Each UV-C lamp of a disinfection robot stands upright on a deck inside the robot and comes out through its cover. This part holds the lamp's socket. z = 0 is the deck's top.

- Deck: 4.76 mm thick, with a 14.2 mm hole.
- Socket: ceramic, 19.6 mm diameter, 30 mm high, on an M10 × 1 hollow stem 61 mm long that takes a washer, 20 mm across and 2 mm thick, and a nut, 16 mm across flats. Its foot must stand at z = 46.
- Lamp: 19 mm diameter; its pins reach 7.5 mm into the socket. To change it, staff lift it 19 mm and swing its foot out.
- Cover: the top of its skin lies at z = 58 to 68, depending on the lamp, with a 31 mm opening.
- Wiping liquid that runs down the lamp must not reach the socket.
- Full UV-C; the lamp is pressed down with about 9 N.
- Six to a robot, 600 a year.

Most bare plastics would suffer beside the lamp, so the holder is turned from 6061-T6 bar. It is 26 mm across, which leaves 2.5 mm to the cover's opening.

A 14 mm pilot, 3 mm long, centres it in the deck. The socket sits on an inner floor at 46 mm, and its stem passes down a 10.5 mm hole. One nut with its washer under the deck then clamps socket, holder and deck together, so the holder needs no thread. The washer must not be left out: the nut alone would barely cover the deck's 14.2 mm hole.

The rim's height is caught between two needs. The socket's top is at 76 mm and the pins' tips at 68.5, so a 19 mm lift brings them to 87.5 mm. The rim stops at 86.2 mm and they just clear it. It still stands at least 18 mm above the skin, out of any puddle.

The bore is 20 mm. A groove 22.2 mm in diameter near the rim holds an O-ring with a 2 mm cord. Against the lamp it has 1.6 mm of room, a squeeze of 20%.

The model, in CadQuery:

```python
"""Lamp holder."""

import cadquery as cq

PLATE_T = 4.76
CLEAR = {3: 3.4, 4: 4.5, 5: 5.5, 6: 6.6, 8: 9, 10: 10.5, 12: 13}
DECK_Z = 429
DECK_TOP = DECK_Z + PLATE_T
HOLDER_D = 26
HOLDER_TOP = 520
HOLDER_BORE, HOLDER_FLOOR, HOLDER_PILOT_D, HOLDER_PILOT = 20, 46, 14, 3
O_GROOVE = (22.2, 2.65)
O_RING_DROP = 3.5


def disc(z0, z1, d):
    return cq.Workplane("XY", origin=(0, 0, z0)).circle(d / 2).extrude(z1 - z0)


def turned(profile):
    """Revolves a closed profile of (diameter, height) about z."""
    return (
        cq.Workplane("XZ")
        .polyline([(d / 2, z) for d, z in profile])
        .close()
        .revolve(360, (0, 0, 0), (0, 1, 0))
    )


HOLDER_H = HOLDER_TOP - DECK_TOP


def make_lamp_holder():
    holder = turned([
        (CLEAR[10], -HOLDER_PILOT),
        (HOLDER_PILOT_D - 1, -HOLDER_PILOT),
        (HOLDER_PILOT_D, 0.5 - HOLDER_PILOT),
        (HOLDER_PILOT_D, 0),
        (HOLDER_D, 0),
        (HOLDER_D, HOLDER_H - 0.5),
        (HOLDER_D - 1, HOLDER_H),
        (HOLDER_BORE + 1, HOLDER_H),
        (HOLDER_BORE, HOLDER_H - 0.5),
        (HOLDER_BORE, HOLDER_FLOOR),
        (CLEAR[10], HOLDER_FLOOR),
    ])
    groove, width = O_GROOVE
    return holder.cut(disc(HOLDER_H - O_RING_DROP - width / 2, HOLDER_H - O_RING_DROP + width / 2, groove))


result = make_lamp_holder()
```
